This is the back half of a toy robot's head. It closes the head and limits its turning to 30 degrees each way.

Measure x from the neck axis, y from the floor, and z forward from the seam. The front half's edge is 26 mm wide at y 244, 39 at 248, 47 at 254 and 52 from 270, and closes in a dome at 296. Round ears of 23 mm at y 268 reach x ±29.3. At (0, 287.5) a 5.4 mm boss with a 2.15 mm pilot hole stands 1 mm past the seam, for a 2.6 × 8 screw with a head 4.9 wide and 2.16 high.

The neck turns in a torso collar bored 21.3 mm from y 239 to 242.5, above a floor at 233.5. The front half's neck is 21 mm wide with a 25 mm flange from y 233.7 to 238.7. Two torso ribs stand at x ±8.85, behind z −10.2 and from y 234.7 up.

Twisted by a child, the head puts 0.34 N m on those ribs. Yearly need: 100,000.

The head needs a positive stop, and the torso's ribs leave a gap behind the neck for one. A lug on the flange, 3 mm wide and 3 mm high, reaches 15 mm from the axis. At 30 degrees its edge is at 15 × sin 30° + 1.5 × cos 30° = 8.8 mm and meets the rib.

At worst the rib catches its tip: 0.34 N m / 15 mm = 23 N, times 2.5 mm, on a 3 × 3 section is 13 MPa. ABS bears about 40, so lug and shell can be one moulding.

The shell has 1.7 mm walls and is drawn straight back from the seam. It carries the other half of the neck. An 8 mm tube takes the front's boss in a 5.6 mm socket. The screw's head sits in a 5.4 mm well, 2.4 mm from the seam, so 6.6 mm of the screw enters the boss, and behind its 2.1 mm point about 4.5 mm of full thread bites. A recess 0.6 mm deep marks the nape and thins the wall there to 1.1 mm, and to 0.85 mm under a small dimple.

CAD program (CadQuery, mm):

```python
"""Helmet rear."""

import math
import cadquery as cq

WALL = 1.7
DRAFT = 1.5
RIB_DRAFT = 0.7
PLAY = 0.2
FAR = 70
CLEAR_D = 2.9
WELL_D = 5.4
BOSS_D, TUBE_D, SEAT, SPIGOT = 5.4, 8, 2.4, 1
HELMET_ROWS = [(244, -13, 13, -14, 2), (248, -19.5, 19.5, -19.5, 2.1), (254, -23.5, 23.5, -23.5, 2.2), (262, -25.5, 25.5, -25.5, 2.2), (270, -26, 26, -26, 2.1), (296, -26, 26, -26, 2)]
HELMET_DOME = 25
HELMET_BASE = 244.1
EAR_Y, EAR_R, EAR_X = 268, 11.5, 29.3
NAPE, NAPE_DIMPLE = [(0, 275, 200), (12, 274.5, 30), (21.5, 269.5, 5), (23.5, 254, 20), (23.5, 236)], (0, 274)
HELMET_SCREW = (0, 287.5)
NECK_D = 21
NECK_FLANGE_D, NECK_FLANGE_Y, NECK_FLANGE_T, NECK_LUG_W, NECK_LUG_R = 25, 233.7, 5, 3, 15


def outline(sketch, points, inset=0):
    """A closed outline through (x, y) or (x, y, corner radius), moved in by inset."""
    spots = [cq.Vector(p[0], p[1], 0) for p in points]
    hand = math.copysign(1, sum(a.x * b.y - b.x * a.y for a, b in zip(spots, spots[1:] + spots[:1])))
    corners = []
    for k, (spot, point) in enumerate(zip(spots, points)):
        before, after = spot - spots[k - 1], spots[(k + 1) % len(spots)] - spot
        a, b = before.normalized(), after.normalized()
        turn = math.atan2(a.cross(b).z, a.dot(b))
        middle = cq.Vector(0, 0, 1).cross((a + b).normalized())
        spot = spot + middle * (hand * inset / math.cos(turn / 2))
        if len(point) < 3 or abs(turn) < 1e-3:
            corners.append([spot])
            continue
        lead = abs(math.tan(turn / 2))
        radius = max(min(point[2], 0.47 * min(before.Length, after.Length) / lead) - inset * hand * math.copysign(1, turn), 0.1)
        corners.append([
            spot - a * (radius * lead),
            spot + middle * math.copysign(radius / math.cos(turn / 2) - radius, turn),
            spot + b * (radius * lead),
        ])
    sketch = sketch.moveTo(corners[0][0].x, corners[0][0].y)
    for corner, following in zip(corners, corners[1:] + corners[:1]):
        if len(corner) == 3:
            sketch = sketch.threePointArc((corner[1].x, corner[1].y), (corner[2].x, corner[2].y))
        sketch = sketch.lineTo(following[0].x, following[0].y)
    return sketch.close()


def turned(points, at=(0, 0, 0), axis=(0, 0, 1), x_dir=(0.6, 0.8, 0)):
    """A body of revolution from its profile (radius, height)."""
    plane = cq.Plane(at, x_dir, cq.Vector(*x_dir).cross(cq.Vector(*axis)))
    return outline(cq.Workplane(plane), points).revolve(360, (0, 0, 0), (0, 1, 0))


def even(rows, count):
    """Rows at even steps, on curves that pass through the given ones and never overshoot them."""
    steps = [math.hypot(b[0] - a[0], max(abs(v - u) for u, v in zip(a[1:4], b[1:4]))) for a, b in zip(rows, rows[1:])]
    rates = [[(v - u) / h for u, v in zip(a, b)] for a, b, h in zip(rows, rows[1:], steps)]
    slopes = [rates[0], *([2 * p * q / (p + q) if p * q > 0 else 0 for p, q in zip(a, b)] for a, b in zip(rates, rates[1:])), rates[-1]]
    out = []
    for i in range(count):
        s, k = i * sum(steps) / (count - 1), 0
        while k < len(steps) - 1 and s > steps[k]:
            s, k = s - steps[k], k + 1
        t, h = s / steps[k], steps[k]
        out.append([(1 + 2 * t) * (1 - t) ** 2 * a + t * (1 - t) ** 2 * h * p + t * t * (3 - 2 * t) * b + t * t * (t - 1) * h * q for a, b, p, q in zip(rows[k], rows[k + 1], slopes[k], slopes[k + 1])])
    return out


def level_with(line, y):
    """The value of a line of (y, value) at y."""
    k = min(max(sum(p[0] < y for p in line), 1), len(line) - 1)
    (y0, a), (y1, b) = line[k - 1], line[k]
    return a + (b - a) * (y - y0) / (y1 - y0)


def helmet_form(wall=0, past=0.5, count=18):
    """A smooth solid lofted along Y, with a domed end; with wall, the room inside it.
    It reaches a little past the seam."""
    y, x0, x1, z, n = HELMET_ROWS[-1]
    dome = []
    for f in (0.98, 0.92, 0.82, 0.7, 0.55, 0.4, 0.25, 0.1):
        d = (x1 - x0) / 2 * (1 - f)
        dome.append((y - HELMET_DOME * (1 - math.sqrt(1 - f * f)), x0 + d, x1 - d, z * f, n))
    rows = even(HELMET_ROWS[:-1] + dome, 80)

    if wall:
        moved = []
        for i, way in ((1, 1), (2, -1), (3, 1)):
            line = []
            for k, row in enumerate(rows):
                a, b = rows[max(k - 1, 0)], rows[min(k + 1, len(rows) - 1)]
                run = math.hypot(b[0] - a[0], b[i] - a[i])
                line.append((row[0] - way * wall * (b[i] - a[i]) / run, row[i] + way * wall * (b[0] - a[0]) / run))
            moved.append(line)
        closing = rows[-1][0] - HELMET_DOME
        inner = []
        for row, left, right, low in zip(rows, *moved):
            if row[0] > closing:
                inner.append((low[0], left[1], right[1], low[1], row[4]))
            else:
                inner.append((row[0], *(level_with(line, row[0]) for line in moved), row[4]))
        rows = [r for k, r in enumerate(inner) if all(r[0] > q[0] for q in inner[:k])]

    rows = even(rows[::3] + rows[-1:] * ((len(rows) - 1) % 3 > 0), count)
    wires = []
    for k, (y, x0, x1, z, n) in enumerate(rows):
        a, b = rows[max(k - 1, 0)], rows[min(k + 1, count - 1)]
        base, full = past + 0.2 * wall, (8 * 2 ** (-1 / n) - 4) / 3
        lean = min(abs(z - base) * math.tan(math.radians(DRAFT)) * min(math.hypot(1, max(abs(b[1] - a[1]), abs(b[2] - a[2])) / (b[0] - a[0])), 2), (x1 - x0) / 8)
        top, rise = ((x1 - x0) / 2 - lean) * full, (z - base) * full
        arch = cq.Edge.makeSpline(
            [cq.Vector(x0, y, base), cq.Vector((x0 + x1) / 2, y, z), cq.Vector(x1, y, base)],
            tangents=[
                cq.Vector(3 * lean * full, 0, 3 * rise),
                cq.Vector(3 * top, 0, 0),
                cq.Vector(3 * lean * full, 0, -3 * rise),
            ],
            parameters=[0, 1, 2],
            scale=False,
        )
        sill = cq.Edge.makeLine(cq.Vector(x1, y, base), cq.Vector(x0, y, base))
        wires.append(cq.Wire.assembleEdges([arch, sill]))
    return cq.Workplane(obj=cq.Solid.makeLoft(wires))


def ramp(y):
    """All beyond a wall at y that leans by the draft from the seam."""
    lean = FAR * math.tan(math.radians(DRAFT))
    return (
        cq.Workplane("YZ")
        .polyline([(y - lean, FAR), (y + lean, -FAR), (y - 30, -FAR), (y - 30, FAR)])
        .close()
        .extrude(FAR, both=True)
    )


def tube(at):
    r = TUBE_D / 2
    return turned([(0, 0), (r, 0), (r + 45 * math.tan(math.radians(RIB_DRAFT)), 45), (0, 45)], (*at, 0), (0, 0, -1))


def well(at):
    """Socket for the spigot, clearance hole, and the well that takes the screw's head."""
    socket, clear, head = (BOSS_D + PLAY) / 2, CLEAR_D / 2, WELL_D / 2
    return turned([(0, -0.5), (socket, -0.5), (socket, SPIGOT), (clear, SPIGOT), (clear, SEAT), (head, SEAT), (head + 0.5, SEAT + 45), (0, SEAT + 45)], (*at, 0), (0, 0, -1))


def ear_pod(way, wall=0):
    rim, face = EAR_R - wall, EAR_X - wall
    step = [(rim, face - 3.3)] if wall else [(rim, face - 3.6, 1.5), (rim - 2.6, face - 1.7), (rim - 3, face - 1)]
    return turned([(0, 20 - wall), (rim + 0.5, 20 - wall), *step, (rim / 3, face, 30), (0, face)], (0, EAR_Y, 0), (way, 0, 0), (0, 0.6, 0.8))


def neck():
    r, top = NECK_D / 2, NECK_FLANGE_Y + NECK_FLANGE_T
    return turned([(0, NECK_FLANGE_Y), (r - WALL - 0.5, NECK_FLANGE_Y), (NECK_FLANGE_D / 2, NECK_FLANGE_Y + 0.3), (NECK_FLANGE_D / 2, top - 0.15), (r, top), (r, 247), (0, 247)], axis=(0, 1, 0), x_dir=(0.6, 0, 0.8))


def helmet_shell(sunk, standing):
    bore = cq.Workplane("XZ", origin=(0, 249, 0)).circle(NECK_D / 2 - WALL).extrude(249 - NECK_FLANGE_Y + 1)
    room = (
        helmet_form(WALL)
        .cut(ramp(HELMET_BASE + WALL))
        .union(ear_pod(1, WALL))
        .union(ear_pod(-1, WALL))
        .union(bore)
        .cut(standing)
    )
    return (
        helmet_form()
        .cut(ramp(HELMET_BASE))
        .cut(sunk)
        .union(ear_pod(1))
        .union(ear_pod(-1))
        .union(neck())
        .cut(cq.Workplane("XY").box(400, 600, 100, centered=(True, False, False)).translate((0, -200, 0)))
        .cut(room)
    )


skin = helmet_form(0.6)

nape_points = [*NAPE, *[(-p[0], *p[1:]) for p in NAPE[:0:-1]]]
nape_wires = [
    outline(cq.Workplane("XY", origin=(0, 0, z)), nape_points, inset).val()
    for z, inset in ((-9, 3.5), (-30, 3.5 - 21 * math.tan(math.radians(30))))
]
nape = cq.Workplane(obj=cq.Solid.makeLoft(nape_wires, True)).cut(skin)

plumb = cq.Edge.makeLine(cq.Vector(*NAPE_DIMPLE, 0), cq.Vector(*NAPE_DIMPLE, -FAR))
nape_z = min(v.Z for v in plumb.intersect(skin.val()).Vertices())
dimple = cq.Workplane("XY", origin=(*NAPE_DIMPLE, nape_z - 4.75)).sphere(5, direct=(0, 1, 0))

# stops the neck
lug = (
    cq.Workplane("XY")
    .box(NECK_LUG_W, NECK_FLANGE_T - 2, NECK_LUG_R + 1 - NECK_FLANGE_D / 2, centered=(True, False, False))
    .translate((0, NECK_FLANGE_Y + 1, -NECK_LUG_R))
)

helmet = helmet_shell(nape, tube(HELMET_SCREW)).union(lug).cut(well(HELMET_SCREW)).cut(dimple)

result = helmet
```
